Two geared motors drive the tracks of a window cleaning robot. In each, this worm sits on the motor's shaft and turns an acetal wheel. Datum: the point on the worm's axis opposite the wheel's axis, with z toward the motor.

- Wheel: 38 right-hand teeth of 1.892 mm pitch, 20 degree flanks, 5 mm wide, tips at 12.0 mm radius. Its axis crosses 14.94 mm away.
- One turn of the worm moves the wheel by one tooth.
- Motor shaft: 2 mm, with a flat 0.75 mm from its centre. It reaches from the motor's face at z 15.5 to z -3.5. Screw heads reach down to z 11.9.
- The housing leaves 4.5 mm round the axis, and ends at z -12.7.
- 6,000 rpm, 10 mN m, 17 at peak; about 20 N of thrust.
- With the power off, the wheel must not turn the worm.
- Greased for life; 100,000 a year.

The wheel's pitch radius is 38 x 1.892 / 2π = 11.44 mm, so 3.5 mm remain for the worm's. With a single start the lead angle is then 4.9 degrees. The wheel can't drive it back while friction stays above tan 4.9° x cos 20° = 0.081. Grease brings that close, so it needs testing.

I turn it from free-cutting brass, which runs well against acetal and takes a clean thread. The thread is 10 mm long, nearly the 10.5 mm over which the wheel's tips cross it, and 8.2 mm across, 0.4 mm clear of the housing.

A 4 mm hub points at the motor and ends at z 9, short of the screw heads. It is 5.2 mm across, below the thread's 5.5 mm root, so the threading tool runs out freely. An M2 set screw in it bears on the shaft's flat, with 1.6 mm of thread, and takes both torque and thrust. The bore has only 0.02 mm of play, as the worm has no other support.

CAD program (build123d, mm):

```python
"""Worm. Single start, right hand. z = 0 is the middle of the thread; the hub points at the motor."""

import math
from build123d import *

CUT = Mode.SUBTRACT
BACKLASH = 0.12
WORM_M = 0.6
WORM_D = 7
WORM_L = 10
WORM_HUB = 4
LEAD_ANGLE = math.degrees(math.asin(WORM_M / WORM_D))  # under 5 degrees, so that friction can keep the wheel from turning the worm
LEAD = math.pi * WORM_M / math.cos(math.radians(LEAD_ANGLE))
MOTOR_SHAFT = 2
SET_SCREW = 2
SET_SCREW_Z = WORM_L / 2 + WORM_HUB / 2


def rod(d, z0, z1, mode=Mode.ADD):
    """A plain cylinder between two heights, at each of the current locations."""
    with Locations((0, 0, (z0 + z1) / 2)):
        Cylinder(d / 2, abs(z1 - z0), mode=mode)


def cone(d0, d1, z0, z1, mode=Mode.ADD):
    with Locations((0, 0, (z0 + z1) / 2)):
        Cone(*((d0 / 2, d1 / 2) if z1 > z0 else (d1 / 2, d0 / 2)), abs(z1 - z0), mode=mode)


def pilot(d, mouth, floor, lead_in=0.3):
    """A hole with a lead-in at its mouth."""
    rod(d, mouth, floor, CUT)
    cone(d + 2 * lead_in, d, mouth, mouth + math.copysign(lead_in, floor - mouth), CUT)


def turned(*outline, mode=Mode.ADD):
    """Revolves an outline of (radius, height) points about z."""
    revolve(Face(Wire.make_polygon([(r, 0, z) for r, z in outline])), Axis.Z, mode=mode)


WORM_ROOT, WORM_TIP, WORM_NECK, WORM_BORE = WORM_D / 2 - 1.25 * WORM_M, WORM_D / 2 + WORM_M, 2.6, MOTOR_SHAFT + 0.02
WORM_GAP = round(LEAD / 2 + BACKLASH / 6 - 2 * 1.25 * WORM_M * math.tan(math.radians(20)), 2)  # width of the groove's floor

flank, end = (WORM_TIP + 0.05 - WORM_ROOT) * math.tan(math.radians(20)), WORM_L / 2 + WORM_HUB
section = [(WORM_ROOT, 0, -WORM_GAP / 2), (WORM_TIP + 0.05, 0, -WORM_GAP / 2 - flank), (WORM_TIP + 0.05, 0, WORM_GAP / 2 + flank), (WORM_ROOT, 0, WORM_GAP / 2)]
groove = Solid.sweep(Face(Wire.make_polygon(section)), Edge.make_helix(LEAD, LEAD, WORM_D / 2), is_frenet=True)
with BuildPart() as worm:
    turned((0, -WORM_L / 2), (WORM_TIP - 0.5, -WORM_L / 2), (WORM_TIP, 0.5 - WORM_L / 2), (WORM_TIP, WORM_L / 2), (WORM_NECK, WORM_L / 2), (WORM_NECK, end), (0, end))
    for k in range(-4, 4):
        add(Pos(0, 0, k * LEAD) * groove, mode=CUT)
    pilot(WORM_BORE, end, -WORM_L / 2, lead_in=0.2)
    with Locations(Plane((0, 0, SET_SCREW_Z), z_dir=(-1, 0, 0))):
        rod(SET_SCREW, 0, WORM_NECK, CUT)

result = worm.part
```
